This block closes the undriven end of a ball screw module. Measure x outward from the frame's end, z from the module's back, y from its middle.

- Frame: 200 × 88 mm, with M8 threads at (±80, 11) and (±87.5, 78).
- Screw axis: z = 47. Two 20 × 42 × 12 bearings sit on it from x = 9 to 33, behind a 25 mm shoulder. The screw may grow 0.5 mm, and the bearings must not resist.
- A sealing cap, 42 × 7, closes the outside.
- Inside, a buffer sleeve 49.7 mm outside and 36 inside is glued on; it takes up to 5.3 kN.
- Two sealing strips, 27 wide, arrive at y = ±60, 3 to 4 mm below the front face, to be clamped here.
- The cover plate's end slides on 3 mm pins at (±42, 83).
- Slot nuts must pass into the frame's side slots: 13 × 10 mm, at z = 12.
- 200 a year.

At 200 a year, with a bearing seat and pockets from several sides, the block is milled from 6061-T6 bar. It has the frame's outline and is 41 mm thick, which holds both bearings and the cap.

The bearing seat is 42 H7 and runs in from outside to x = 8. The bearings start at 9 and the cap's rim ends at 34, so the screw has 1 mm to move either way. There are no dowels to the frame: the bearings centre the block on the screw before its four M8 screws are tightened.

The buffer has a seat 50 mm wide and 4 deep. A 4 mm wall parts it from the bearings, and the sleeve's outer edge bears over solid metal beyond the 42 mm bore.

Open recesses, 28 mm wide and 4 deep, take the strips' ends, each with an M3 thread for its clamp. Notches of 15.5 × 11 mm let slot nuts through.

The part in FreeCAD (millimetres):

```python
"""Y far end."""

import FreeCAD as App
import Part
from FreeCAD import Vector

PITCH = {3: 0.5, 4: 0.7, 5: 0.8, 6: 1, 8: 1.25, 10: 1.5}
TAP_DRILL = {3: 2.5, 4: 3.3, 5: 4.2, 6: 5, 8: 6.8, 10: 8.5}
CLEARANCE = {3: 3.4, 4: 4.5, 5: 5.5, 6: 6.6, 8: 9, 10: 11}
COUNTERBORE = {3: 6.5, 4: 8, 5: 9.5, 6: 11, 8: 14}
LEAD_IN = 0.5  # chamfer at each seat and spigot
CUTTER_RADIUS = 3.5  # in milled notches and recesses
WAYS = {"+X": Vector(1, 0, 0), "-X": Vector(-1, 0, 0), "+Z": Vector(0, 0, 1)}


def pair(a, b):
    return [(-a, b), (a, b)]


B6004 = (20, 42, 12)
WIDTH, DEPTH, AXIS = 200, 88, 47
RAIL_Y, SLOT = 60, 24
SIDE_SLOT = (8, 3, 13, 10)
SIDE_SLOT_Z = 12
PORTS = pair(80, 11) + pair(87.5, 78)
PORT = 8
BUFFER = (50, 46)
END_BLOCK, GRIP = 41, 24
LIP = 3
COVER_PORT = 5
COVER_BULB = 4
SEAL_THICKNESS, SEAL_OVERLAP, SEAL_PLAY = 1, 1.5, 0.5
STRIP_PLATE, STRIP_RECESS = 16, 21  # lengths
BUFFER_SEAT = 4
FLOAT_WALL = 8
NOTCH_PLAY = (2.5, 1)
BLOCK_RADIUS = 2

SEAL_WAY = SLOT + 2 * SEAL_OVERLAP + 2 * SEAL_PLAY  # between the walls that guide a sealing strip
SEAL_FLOOR = LIP + SEAL_THICKNESS  # below the face
NOTCH_WIDTH = SIDE_SLOT[2] + NOTCH_PLAY[0]
NOTCH_DEPTH = SIDE_SLOT[3] + NOTCH_PLAY[1]


def drill(part, face, level, spots, d, depth, lead_in=0):
    """Like holes that enter the face at level; each spot gives the two other coordinates, in x, y, z order."""
    axis = "XYZ".index(face[1])
    inward = WAYS[face] * -1
    for spot in spots:
        point = Vector(*spot[:axis], level, *spot[axis:])
        part = part.cut(Part.makeCylinder(d / 2, depth, point, inward))
        if lead_in:
            part = part.cut(Part.makeCone(d / 2 + lead_in, d / 2, lead_in, point, inward))
    return part


def rounded_box(length, width, height, corner, axis, radius):
    """A box whose edges along the axis are rounded."""
    box = Part.makeBox(length, width, height, corner)
    edges = [e for e in box.Edges if abs(e.tangentAt(e.FirstParameter).dot(axis)) > 0.99]
    return box.makeFillet(radius, edges)


# x runs outward from the frame's end
block = rounded_box(END_BLOCK, WIDTH, DEPTH, Vector(0, -WIDTH / 2, 0), Vector(1, 0, 0), BLOCK_RADIUS)

# An open notch in either flank, through which slot nuts pass
for side in (-WIDTH / 2, WIDTH / 2):
    corner = Vector(0, side - NOTCH_DEPTH, SIDE_SLOT_Z - NOTCH_WIDTH / 2)
    block = block.cut(rounded_box(END_BLOCK, 2 * NOTCH_DEPTH, NOTCH_WIDTH, corner, Vector(1, 0, 0), CUTTER_RADIUS))
mouths = [e for e in block.Edges
          if abs(abs(e.CenterOfMass.y) - WIDTH / 2) < 0.01
          and abs(abs(e.CenterOfMass.z - SIDE_SLOT_Z) - NOTCH_WIDTH / 2) < 0.01]
block = block.makeFillet(0.5, mouths)

# Recesses for the sealing strips' ends; they are open toward the frame
for y in (-RAIL_Y, RAIL_Y):
    corner = Vector(-2 * CUTTER_RADIUS, y - SEAL_WAY / 2, DEPTH - SEAL_FLOOR)
    block = block.cut(rounded_box(STRIP_RECESS + 2 * CUTTER_RADIUS, SEAL_WAY, SEAL_FLOOR, corner,
                                  Vector(0, 0, 1), CUTTER_RADIUS))

# frame screws
block = drill(block, "+X", END_BLOCK, PORTS, CLEARANCE[PORT], END_BLOCK)
block = drill(block, "+X", END_BLOCK, PORTS, COUNTERBORE[PORT], END_BLOCK - GRIP)

# buffer seat
block = drill(block, "-X", 0, [(0, AXIS)], BUFFER[0], BUFFER_SEAT, LEAD_IN)

# strip screws
strip_screws = [(STRIP_PLATE / 2, y) for y in (-RAIL_Y, RAIL_Y)]
block = drill(block, "+Z", DEPTH - SEAL_FLOOR, strip_screws, TAP_DRILL[3], 8 + 2 * PITCH[3])
block = drill(block, "+Z", DEPTH - SEAL_FLOOR, strip_screws, 3, 8)

# cover plate pins; the cover's bulbs are the inner walls of the sealing strips' ways
cover_ports = pair(RAIL_Y - SEAL_WAY / 2 - COVER_BULB, DEPTH - COVER_PORT)
block = drill(block, "-X", 0, cover_ports, 3, 7)

# It has no dowels: the floating bearings centre it on the screw. A wall parts their seat from the buffer's.
# bearing seat, H7
block = drill(block, "+X", END_BLOCK, [(0, AXIS)], B6004[1], END_BLOCK - FLOAT_WALL, LEAD_IN)
# screw passage
block = drill(block, "-X", BUFFER_SEAT, [(0, AXIS)], B6004[0] + 7, FLOAT_WALL - BUFFER_SEAT)

result = block.removeSplitter()
Part.show(result)
```
